Where a conveyor's bed curves upward, a flat 2.5 mm stainless cheek stands on each side to keep the work in. The cheek can't be screwed down by itself, so it needs a base.

The bed's top face is concave there: 457 radius through 60 degrees, 478.6 long. The cheek's outer face stands 26.1 in from the bed's edge. Six M6 x 16 screws come through the bed 11.1 in from that edge. The first is 25 from the start of the curve, the others follow 85.7 apart. Under their heads they already pass 12.3 of bed, washer, flange and nut.

The cheek reaches up to 80 above the bed and may be knocked sideways with 100 N. Coolant runs over everything, and magnets pass beneath. We need 300 a year.

The base must follow the curve closely, take six screws and give the cheek a long seam to be welded to.

A strip of 304, 2.5 thick, suits all three. It is the cheek's own material and thickness, so the weld joins equals, and it neither rusts nor holds chips. It fits within the 3.7 that the screws leave.

It fills the space from cheek to bed edge, 26.1 wide, and runs the full length of the curve. The blank is laser cut with its 7 mm holes and rolled so that the lower face has the bed's 457 radius. The holes lie 1.95 outside the middle of the strip, which puts their centres 15 from the cheek and leaves room for screw heads and weld.

A 100 N knock at 80 gives 8000 N mm. If only one screw pitch resists, less its hole, that is 8000 / 82 = about 100 MPa, half of what the steel can take before it yields.

The model, in CadQuery:

```python
"""Cheek foot."""

from math import cos, degrees, radians, sin
import cadquery as cq

BED_W, BED_T = 279.4, 2.5
INCLINE = 60  # degrees: the rise
LOWER_R = 457
BOLT_HOLE = 7
WORK_W = 222.2
GUIDE_END = 25
CHEEK_BOLTS = 6
BODY_W = 235


def point(angle, rise=0):
    """x and z on the lower curve, rise to its left."""
    a, r = radians(angle), LOWER_R - rise
    return r * sin(a), LOWER_R - r * cos(a)


CURVE_L = LOWER_R * radians(INCLINE)
WALL_Y = BODY_W / 2
FLANGE_W = (BED_W - BODY_W) / 2
BOLT_Y = WALL_Y + FLANGE_W / 2
CHEEK_SS = [GUIDE_END + k * (CURVE_L - 2 * GUIDE_END) / (CHEEK_BOLTS - 1) for k in range(CHEEK_BOLTS)]
CHEEK_FOOT_W = (BED_W - WORK_W) / 2 - BED_T
HOLE_Y = BOLT_Y - (BED_W - CHEEK_FOOT_W) / 2

strip = (
    cq.Workplane("XZ")
    .moveTo(*point(0))
    .threePointArc(point(INCLINE / 2), point(INCLINE))
    .lineTo(*point(INCLINE, BED_T))
    .threePointArc(point(INCLINE / 2, BED_T), point(0, BED_T))
    .close()
    .extrude(CHEEK_FOOT_W / 2, both=True)
)

bolt = cq.Workplane("XY").center(0, HOLE_Y).circle(BOLT_HOLE / 2).extrude(2 * BED_T, both=True)
for s in CHEEK_SS:
    strip = strip.cut(bolt.rotate((0, 0, LOWER_R), (0, 1, LOWER_R), -degrees(s / LOWER_R)))

result = strip
```
